A shaker's table runs on a 3 mm circle at up to 1500 rpm and is balanced in two planes. Please design the weight for the lower plane. It turns with the motor and must supply 1,110 g·mm on the +y side, the side to which the table is thrown.

The datum is the motor axis, in the lower face of the eccentric's hub. The weight sits against that face.

- The hub is 31 mm across, with its centre at y +1.5. It has M3 threads at x ±12, y +1.5.
- The 8 mm motor shaft runs through on the datum axis.
- Four fixed screw heads, 7.6 mm across on a 45 mm circle round the shaft, end 5.4 mm below the face.
- The nearest fixed wall is 46 mm from the axis.

The space is enclosed and normally dry. Yearly need: 1,500.

What counts here is mass times distance, in a gap only 5.4 mm high. A flat half disc of steel puts all its mass on the side that needs it. It can be laser-cut from 3.04 mm plate with no further shaping, then zinc-plated against rust.

With a radius of 42 mm the half disc gives 2/3 x 42³ x 3.04 x 0.00785 = 1,180 g·mm. The neck on the other side takes off 65, which leaves about 1,110. The rim passes the wall with 4 mm to spare, and the plate clears the fixed screw heads by 2.4 mm.

The neck, 38 x 12 mm, is needed for fixing. The screw holes' centres lie only 1.5 mm from the disc's straight edge, so the 3.4 mm holes would break through it. The neck closes them, surrounds the shaft hole and gives the hub a face to bear on. The shaft hole is 8.3 mm, 0.15 mm clear of the shaft all round.

At 1500 rpm the two screws hold 0.00111 x 157² = 27 N.

The part in build123d (millimetres):

```python
"""Lower weight. Under the hub, on the throw's side: the second plane, which cancels the rocking couple.

The origin is on the motor axis, in the plate's underside; the hub's lower face, the brief's datum, is at z = WEIGHT_T.
"""

from build123d import *

M3_CLEAR = 3.4
THROW = 1.5
SHAFT_D = 8
HUB_SCREWS = 24
TOP_SCREWS = (3.9, 4.3)
LOWER_WEIGHT_R = 42
WEIGHT_T = 3.04
WEIGHT_NECK = (38, 12)
HUB_HOLES, TOP_HOLES = ([(i * x, y) for i in (-1, 1)] for x, y in ((HUB_SCREWS / 2, 0), TOP_SCREWS))


def weight_blank(radius, side):
    """Half a disc on that side of the motor shaft."""
    with BuildSketch() as blank:
        Circle(radius)
        split(bisect_by=Plane.XZ, keep=Keep.TOP if side < 0 else Keep.BOTTOM)
        with Locations((0, -side * WEIGHT_NECK[1] / 2)):
            Rectangle(*WEIGHT_NECK)
        fillet(blank.vertices().filter_by_position(Axis.Y, -WEIGHT_NECK[1], WEIGHT_NECK[1]), 3)
        Circle(SHAFT_D / 2 + 0.15, mode=Mode.SUBTRACT)
    return blank.sketch


radius = LOWER_WEIGHT_R
side = 1
screws = HUB_HOLES

blank = weight_blank(radius, side)
with BuildPart() as weight:
    extrude(blank, WEIGHT_T, dir=(0, 0, 1))
    with Locations((0, THROW)), Locations(screws):
        Hole(M3_CLEAR / 2)

result = weight.part
```
